This part carries the shaft of a dual rotary potentiometer and fixes it to a panel. Distances run forward from the front face of its 1.2 mm wafer.

- Panel: back face at +1.8 mm, hole Ø7.2, 1 to 3 mm thick, clamped by a thin M7 × 0.75 nut.
- Shaft: Ø4.4 journal; Ø6 collar from +8.9. The rotor's hub ends at −1.0. End play is 0.1 mm each way.
- Wafer: hole Ø6.2; a 1.3 mm slot outside radius 7.3; opposite, a 3.7 mm notch outside radius 6.7.
- Sleeve: bore Ø15.5. Four 2.3 mm tabs, 30° either side of the slot–notch line, fold onto a face at +0.9, inward to radius 5.7.
- Stop the rotor after 300°, at 0.59 N·m. Its lug spans radius 6.45 to 7.45, from −2.1 to −5.2; its flanks lie 1.75 mm inside radial lines at ±30°.
- Shaft push or pull: 98 N.
- 2,000,000 a year; one lathe operation.

With one lathe operation allowed, the body is a zinc die casting. The bore is sized to Ø4.5 in a jig, and only the thread is turned. A cast Ø6 relief lets the thread run out, and a Ø7 land in front of the seat centres the panel.

The nose ends at +8.8 and the Ø6.1 spigot at −0.9, which leaves 0.1 mm to collar and hub. The spigot centres the wafer, and a 1.1 mm key enters its slot.

The stop is a post 3.5 mm wide through the wafer's notch, which matches the lug's flanks and gives 300°. It reaches −4.3, so it overlaps the lug by 2.2 mm. At 0.59 N·m the lug pushes with 83 N, and the post's 0.75 mm section sees about 120 MPa. Outside, at radius 7.6, it clears the sleeve by 0.15 mm.

Two ears widen the seat on the panel. They lie between the tabs, which fold onto a 0.9 mm flange.

The model, in FreeCAD:

```python
"""Bushing."""

import FreeCAD as App
import Part
from FreeCAD import Vector
from math import asin, atan2, cos, degrees, pi, radians, sin, tan

THREAD_D = 7
THREAD_L = 7
NOSE_CHAMFER = 0.45
FLANGE_T, FLANGE_W, FLANGE_R, FLANGE_EDGE_R, FLANGE_CORNER_R = 0.9, 11, 7.65, 0.4, 1.5
SEAT_Z, SEAT_D, SEAT_DRAFT, SEAT_EDGE_R, SEAT_ROOT_R = 1.8, 9.7, 4, 0.15, 0.3
EAR_R, EAR_APEX, EAR_ANGLE, EAR_CORNER_R = 8.3, 2.1, 22, 0.4
PARTING_W, PARTING_H = 0.06, 0.04
KEY_W, KEY_Y, KEY_L, KEY_H = 1.1, 7.55, 0.65, 1
RELIEF_D, RELIEF_W, RELIEF_L = 6, 0.8, 1.4  # thread relief behind the nut; a land at the seat centres the panel
BORE_D, MOUTH_CHAMFER, SPIGOT_D, SPIGOT_L = 4.5, 0.25, 6.1, 0.9
LEAD_IN = 0.2  # on the spigot
POST_W, POST_L, POST_DRAFT = 3.5, 4.3, 0.5  # the stop, behind the lower ear
POST_IN, POST_OUT, POST_FOOT = 6.85, 7.6, 8.15  # its radii inside the sleeve, and in the wafer
NOSE_Z = SEAT_Z + THREAD_L
SLEEVE_D = 16.5

O = Vector(0, 0, 0)
Z = Vector(0, 0, 1)

r = THREAD_D / 2


def rim(centre, radius, angle, z):
    """Point at height z on the drafted wall round a centre."""
    radius -= z * tan(radians(SEAT_DRAFT))
    return centre + Vector(radius * cos(angle), radius * sin(angle), z)


# a round seat and two ears bear on the panel
slant = radians(EAR_ANGLE)
offset = EAR_APEX * sin(slant)  # from the axis to the line of an ear's side
join = pi / 2 - slant + asin(offset / (SEAT_D / 2))
bend = pi / 2 - slant + asin((offset + EAR_CORNER_R) / (EAR_R - EAR_CORNER_R))
notch = Vector(cos(join), sin(join), 0) * (SEAT_D / 2)
corner = Vector(cos(bend), sin(bend), 0) * (EAR_R - EAR_CORNER_R)
notch_2 = Vector(-notch.x, notch.y, 0)
corner_2 = Vector(-corner.x, corner.y, 0)

# half the outline: centre, radius at the foot, start and end angles
# the draft opens a round in each notch, from nothing at the foot
arcs = [
    (O, SEAT_D / 2, -join, join),
    (notch, 0, -slant, join),
    (corner, EAR_CORNER_R, -slant, bend),
    (O, EAR_R, bend, pi - bend),
    (corner_2, EAR_CORNER_R, pi - bend, pi + slant),
    (notch_2, 0, pi - join, pi + slant),
]
# the ear's straight sides, by the index of the arc before each
sides = {1: (notch, corner, -slant), 4: (notch_2, corner_2, pi + slant)}

walls = []
for centre, radius, start, end in arcs:
    line = Part.LineSegment(rim(centre, radius, start, 0), rim(centre, radius, start, SEAT_Z)).toShape()
    walls.append(line.revolve(centre, Z, degrees(end - start)))
for inner, outer, angle in sides.values():
    points = [
        rim(inner, 0, angle, 0),
        rim(outer, EAR_CORNER_R, angle, 0),
        rim(outer, EAR_CORNER_R, angle, SEAT_Z),
        rim(inner, 0, angle, SEAT_Z),
    ]
    walls.append(Part.Face(Part.makePolygon(points + points[:1])))
walls += [wall.rotated(O, Z, 180) for wall in walls]

ends = []
for z in 0, SEAT_Z:
    edges = []
    for i, (centre, radius, start, end) in enumerate(arcs):
        if radius or z:
            edges.append(
                Part.Arc(
                    rim(centre, radius, start, z),
                    rim(centre, radius, (start + end) / 2, z),
                    rim(centre, radius, end, z),
                ).toShape()
            )
        if i in sides:
            inner, outer, angle = sides[i]
            edges.append(
                Part.LineSegment(rim(inner, 0, angle, z), rim(outer, EAR_CORNER_R, angle, z)).toShape()
            )
    edges += [edge.rotated(O, Z, 180) for edge in edges]
    ends.append(Part.Face(Part.Wire(edges)))

seat = Part.makeSolid(Part.makeShell(walls + ends))
top = max(seat.Faces, key=lambda face: face.CenterOfMass.z)
bushing = seat.makeFillet(SEAT_EDGE_R, top.Edges)

# the die's parting line shows across both ears
parting_l = EAR_R - EAR_CORNER_R - SEAT_D / 2
for y in SEAT_D / 2, -SEAT_D / 2 - parting_l:
    parting = Part.makeBox(PARTING_W, parting_l, PARTING_H, Vector(-PARTING_W / 2, y, SEAT_Z))
    bushing = bushing.fuse(parting)

# the flange, which the sleeve's tabs clamp
flange = Part.makeCylinder(FLANGE_R, FLANGE_T).common(
    Part.makeBox(FLANGE_W, SLEEVE_D, FLANGE_T, Vector(-FLANGE_W / 2, -SLEEVE_D / 2, 0))
)
flange = flange.makeFillet(
    FLANGE_CORNER_R, [e for e in flange.Edges if e.BoundBox.ZLength > FLANGE_T / 2]
)
flange = flange.makeFillet(
    FLANGE_EDGE_R, [e for e in flange.Edges if e.BoundBox.ZMin > FLANGE_T / 2]
)
bushing = bushing.fuse(flange)

# the seat blends into the flange
foot, head = (SEAT_D / 2 - z * tan(radians(SEAT_DRAFT)) for z in (FLANGE_T, SEAT_Z))
lean = atan2(foot - head + SEAT_EDGE_R, SEAT_Z - SEAT_EDGE_R - FLANGE_T)
root = SEAT_ROOT_R / tan((pi / 2 + lean) / 2)  # from the corner to the ends of the root's arc
middle = 5 * pi / 4 + lean / 2
root_start = Vector(foot + root, 0, FLANGE_T)
root_middle = root_start + Vector(SEAT_ROOT_R * cos(middle), 0, SEAT_ROOT_R * (1 + sin(middle)))
root_end = Vector(foot - root * sin(lean), 0, FLANGE_T + root * cos(lean))
blend_start = Vector(r, 0, FLANGE_T / 2)
blend_foot = Vector(foot + SEAT_ROOT_R, 0, FLANGE_T)
blend_head = Vector(head - SEAT_EDGE_R, 0, SEAT_Z - SEAT_EDGE_R)
profile = Part.Wire([
    Part.LineSegment(blend_start, blend_foot).toShape(),
    Part.LineSegment(blend_foot, root_start).toShape(),
    Part.Arc(root_start, root_middle, root_end).toShape(),
    Part.LineSegment(root_end, blend_head).toShape(),
    Part.LineSegment(blend_head, blend_start).toShape(),
])
blend = Part.Face(profile).revolve(O, Z, 360)
bushing = bushing.fuse(blend)

# behind the upper ear a key stands in the front wafer's slot
key = Part.makeBox(KEY_W, KEY_L, KEY_H, Vector(-KEY_W / 2, KEY_Y, -KEY_H))
bushing = bushing.fuse(key)

# the stop post passes the wafer and stands beside the rotor
for out, length in (POST_FOOT, KEY_H), (POST_OUT, POST_L):
    inset = length * tan(radians(POST_DRAFT))
    section = Part.makePolygon([
        Vector(-POST_W / 2, 0, 0),
        Vector(POST_W / 2, 0, 0),
        Vector(POST_W / 2 - inset, 0, -length),
        Vector(-POST_W / 2 + inset, 0, -length),
        Vector(-POST_W / 2, 0, 0),
    ])
    post = Part.Face(section).extrude(Vector(0, -SLEEVE_D, 0))
    post = post.common(Part.makeCone(out, out - inset, length, O, -Z))
    post = post.cut(Part.makeCone(POST_IN, POST_IN + inset, length, O, -Z))
    bushing = bushing.fuse(post)

# spigot, thread and bearing
points = [
    (0, -SPIGOT_L),
    (SPIGOT_D / 2 - LEAD_IN, -SPIGOT_L),
    (SPIGOT_D / 2, -SPIGOT_L + LEAD_IN),
    (SPIGOT_D / 2, 0),
    (r, 0),
    (r, SEAT_Z + RELIEF_L - RELIEF_W),
    (RELIEF_D / 2, SEAT_Z + RELIEF_L - RELIEF_W),
    (RELIEF_D / 2, SEAT_Z + RELIEF_L),
    (r, SEAT_Z + RELIEF_L),
    (r, NOSE_Z - NOSE_CHAMFER),
    (r - NOSE_CHAMFER, NOSE_Z),
    (0, NOSE_Z),
]
side = Part.Face(Part.makePolygon([Vector(x, 0, z) for x, z in points + points[:1]])).revolve(O, Z, 360)
bushing = bushing.fuse(side)

bore = Part.makeCylinder(BORE_D / 2, SPIGOT_L + NOSE_Z + 2, Vector(0, 0, -SPIGOT_L - 1))
mouth_r = BORE_D / 2 + MOUTH_CHAMFER
mouth = Part.makeCone(0, mouth_r, mouth_r, Vector(0, 0, NOSE_Z - mouth_r))
bushing = bushing.cut(bore).cut(mouth).removeSplitter()

result = bushing
Part.show(result)
```
